Two of these cross-members tie the foot of a kitchen drawer unit together, one at the front and one at the rear, across a 350 mm opening; at 2,000 units a year that makes 4,000. Each end meets a round-ended mortise, 28 mm long front to back, 8 high and 15.5 deep, centred 12.5 mm above the unit's foot, and the top must lie level with drawer runners 25 mm above the foot. At the front, a glued facing ends 18.5 mm ahead of the mortise centre and the runners start 18.5 mm behind it, and the lowest drawer slides over the rail with up to 140 N close to each end.

One piece serves front and rear, so it is symmetrical and can't be fitted the wrong way round. It is planed pine, 37 mm deep and 25 mm high, which fills the space between facing and runners and puts its top level with the track.

The tenons are 15 mm long, 21.5 mm wide and 7.8 mm thick, centred in the height. A disc cutter makes them with square corners. At that width the corners just clear the mortise's round ends, so neither half needs handwork. They stop 0.5 mm short of the mortise floor, so the shoulders pull up tight and set the 350 mm opening.

The drawer bears close to the ends, so shear in the tenon matters more than bending: 140 N over 21.5 × 7.8 mm is 0.8 MPa. Pine will wear where the drawer slides; wax slows that.

The part in OpenSCAD (millimetres):

```openscad
// Bottom rail. Origin: midway between the tenons; under is the wood below it.

$fn = 96;

WIDTH = 400;
WALL = 25;  // uprights and sides, flush inside so that the walls guide the drawers
OPENING = WIDTH - 2 * WALL;
FRAME_D = 45;  // depth of the uprights
FACING_T = 8;  // and of the facings on the rails
RAIL_D = FRAME_D - FACING_T;
RAIL_H = 25;
FIT = 0.2;  // room for glue
JOINT = 8;
TENON_L = 15;
TENON_T = JOINT - FIT;
TENON_W = 21.5;  // its corners just meet the mortise's round ends
height = RAIL_H;
under = RAIL_H / 2;

union() {
    translate([-OPENING / 2, -RAIL_D / 2, -under])
        cube([OPENING, RAIL_D, height]);
    cube([OPENING + 2 * TENON_L, TENON_W, TENON_T], center = true);
}
```
